At each end of a palletizer's lift, an M12 x 1 proximity switch must see the edge of the passing carriage. The switch points square to the column's side wall, and its axis lies 77 mm in front of the column's front face; the carriage edge is 19 mm thick and runs 5 mm inside the plane of that side wall. The wall has two M6 threads, 35 and 65 mm behind the front face, at one height. The trip point must be adjustable by a few millimetres up and down, and the hall is dusty. With two to a machine, 200 are made a year.

The plate lies flat on the side wall and reaches past the column's corner, so the switch stands square to the carriage edge without a bend. It is laser cut from 5 mm S235, 175 x 36 mm, then tumbled and painted.

From the nearer screw to the switch it overhangs 112 mm. It carries only the switch.

The switch screws into an M12 x 1 thread in the plate. Turning it sets the gap to the carriage, and a nut locks it. The two wall screws pass upright slots, 16 mm long and 6.6 wide, which let the trip point move 5 mm up or down. Two screws 30 mm apart keep the plate from tilting under the overhang.

The part in CadQuery (millimetres):

```python
"""Switch plate. It lies on the side wall at z = 0, with y upright; x = 0 is the column's middle, and the front face is at x = -175."""

import cadquery as cq

CLEAR = {3: 3.4, 4: 4.5, 5: 5.5, 6: 6.6, 8: 9, 10: 11, 12: 13.5, 16: 17.5}
COLUMN = 350
HALF = COLUMN / 2
RAIL_Y = 115
RAIL_SEAT = 20
BLOCK_H = 48
BLOCK_W = 100
BLOCK_SEAT = (RAIL_Y - BLOCK_W / 2 - 0.1, 1)  # its shoulder and its depth in the carriage
CARRIAGE_BACK = -HALF - RAIL_SEAT - BLOCK_H + BLOCK_SEAT[1]
CARRIAGE_T = 20
SWITCH_X = CARRIAGE_BACK - CARRIAGE_T / 2
SWITCH_PLATE, SWITCH_HOLES, SWITCH_SLOT = (175, 36, 5), [(-110, 0), (-140, 0)], 16

length, width, thickness = SWITCH_PLATE
plate = (
    cq.Workplane("XY", origin=((SWITCH_X + SWITCH_HOLES[0][0]) / 2, 0, 0))
    .box(length, width, thickness, centered=(True, True, False))
    .edges("|Z")
    .fillet(6)
    .faces(">Z")
    .workplane(origin=(0, 0, 0))
    .pushPoints(SWITCH_HOLES)
    .slot2D(SWITCH_SLOT, CLEAR[6], 90)
    .cutThruAll()
    .pushPoints([(SWITCH_X, 0)])
    .hole(12)
)

result = plate
```
